Each wing of a drone carries a boom with a lift rotor at either end, hung between two ribs; this is the outer rib, 480 a year. Positions are aft of the leading edge and above the chord plane. The wing's chord here is 389 mm, 11.5% thick with 4% camber, under 0.7 mm skins. The main spar, 32 mm in diameter, passes at 126 and 12 mm, with a 60 x 38 mm doubler glued round it on the rib's inboard face. A 10 mm rear spar passes at 221 and 16, and an 18 mm channel for leads, open down to the lower skin, at 179 and 14. The boom's two metal hangers each take two M3 screws: at 61 mm, heights -2.6 and 5.4; at 276 mm, heights 3 and 11. If one rotor gives its full 110 N alone, the front hanger lifts with 390 N, shared by two ribs, and 68 N m of twist goes into the main spar.

Half of 390 N comes in through two M3 screws, about 98 N each. In 3 mm birch aircraft plywood that is 98 / (3 x 3) = 11 MPa under the screw, which the wood takes. I cut the rib by laser, and sand the char off the outline and the spar holes, which take glue. Varnish goes on the faces only, and not where the doubler sits.

The twist leaves through the glue round the spar. At 34 N m a rib, 3 mm of wood alone would see about 7 MPa, and the doubler halves that. So I keep the lightening holes out of the doubler's length along the chord. Elsewhere round holes take out the wood between the joints, with a rim of 4 to 5 mm to each skin, and 3 mm between the foremost hole and the upper skin.

The spar holes have 0.2 mm of play, for glue. The hole for the leads is 22 mm, larger than the channel. But the channel is open below, so a slack lead would sag onto the hole's laser-cut edge and chafe. I sand that edge round, and a dab of silicone in the hole holds the leads clear of it. The screw holes are 3.4 mm.

The outline is taken at the outboard face, where the wing is thinner, and leaves 0.13 mm to each skin. It ends at 94% of the chord, before the wood becomes a splinter.

The model, in CadQuery:

```python
"""Outboard boom rib. X runs toward the wing tip from the middle of the plywood, Y aft, Z up from the chord plane.
The leading edge lies at Y = 29, so each Y here is 29 more than the brief's distance aft of that edge."""

import math
import cadquery as cq

PLY = 3  # frames and ribs
BOND = 0.13  # glue line under a formed skin
PLAY = 0.2  # of tabs in slots and tubes in holes
SEAM = 0.08  # each half stops this short of its parting
ROOT, TIP = 130, 1957
LEAD = (0, 0.056)
TRAIL = (450, -0.061)
RAKE = (1680, 208, 4)
THICK = 0.115
CAMBER = 0.04
WING_PLACE = cq.Plane(cq.Location((0, -315, 447), (1, 0, 0), -1.5))
SKIN = 0.7
CORE_END = 0.94
SPAR_Y = 155
SPAR_Z = 12
REAR_SPAR_Y = 250
REAR_SPAR_Z = 16
SPAR = (32, 1)
TIE = (10, 1)
CABLE_Y = 208
CABLE_Z = 14
WING_WAY = 22
DOUBLER = (60, 38)
RIB_RIM = 4.5
BOOM_X = 630
BOOM_Z = 416
SADDLE_Y = (-225, -10)
SADDLE_D = 38
SADDLE_SCREW_Z = (26, 34)  # over the boom's axis


def lead(x):
    start, back, power = RAKE
    return LEAD[0] + LEAD[1] * (x - ROOT) + back * (max(x - start, 0) / (TIP - start)) ** power


def trail(x):
    return TRAIL[0] + TRAIL[1] * (x - ROOT)


def foil(u, side):
    """Height of the upper (1) or lower (-1) side over the chord, at u along it; both as parts of the chord."""
    thick = 5 * THICK * (0.2969 * math.sqrt(u) - 0.126 * u - 0.3516 * u**2 + 0.2843 * u**3 - 0.1036 * u**4)
    return 4 * CAMBER * u * (1 - u) * (1.2 - u / 2) + side * thick


def foil_side(x, side, out=SKIN, count=16, end=1.0):
    """One side of the section at x, from nose to tail, so far outside the skin's inner face: y, z."""
    swept = math.hypot(1, lead(x + 0.5) - lead(x - 0.5))
    nose = lead(x) + SKIN * swept
    chord, points = trail(x) - nose, []
    for k in range(count + 1):
        u = end * (k / count) ** 2
        rise = (foil(u + 1e-4, side) - foil(u, side)) / 1e-4
        length = math.hypot(rise, 1)
        normal_y, normal_z = (-1, 0) if k == 0 else (-side * rise / length, side / length)
        lift = side * SEAM * u
        points.append((nose + u * chord + out * normal_y * (swept if normal_y < 0 else 0), chord * foil(u, side) + lift + out * normal_z))
    return points


def inner_outline(x):
    """Of what is glued between the skins."""
    upper, lower = (foil_side(x, side, -BOND, end=CORE_END) for side in (1, -1))
    return upper[::-1] + lower[1:]


def lightening(x, end, taken):
    """Round holes between the stretches of the chord that are taken: y, z, diameter."""
    nose, chord, holes = lead(x), trail(x) - lead(x), []
    for y in range(round(nose) + 12, round(end)):
        top, bottom = (chord * foil((y - nose) / chord, side) for side in (1, -1))
        r = round((top - bottom) / 2 - RIB_RIM)
        if r >= 3 and nose + 2 * RIB_RIM < y - r and y + r < end - RIB_RIM and all(abs(y - at) >= r + half + RIB_RIM for at, half in taken):
            holes.append((y, round((top + bottom) / 2), 2 * r))
            taken = [*taken, (y, r)]
    return holes


def rib(x, holes):
    """holes: y, z, diameter."""
    face = x + PLY / 2
    outline = inner_outline(face)
    end = max(y for y, _ in outline)
    taken = [(y, max(d / 2, 4)) for y, _, d in holes] + [(SPAR_Y, DOUBLER[0] / 2 - RIB_RIM)]
    profile = cq.Workplane("YZ").spline(outline, parameters=[float(k) for k in range(len(outline))]).close()
    for y, z, diameter in holes + lightening(face, end, taken):
        profile = profile.moveTo(y, z).circle(diameter / 2)
    return profile.extrude(PLY / 2, both=True)


holes = [(SPAR_Y, SPAR_Z, SPAR[0] + PLAY), (REAR_SPAR_Y, REAR_SPAR_Z, TIE[0] + PLAY)]
for saddle_y in SADDLE_Y:
    for z in SADDLE_SCREW_Z:
        p = WING_PLACE.toLocalCoords(cq.Vector(BOOM_X, saddle_y, BOOM_Z + z))
        holes.append((p.y, p.z, 3.4))
holes.append((CABLE_Y, CABLE_Z, WING_WAY))

result = rib(BOOM_X + (SADDLE_D + PLY) / 2, holes)
```
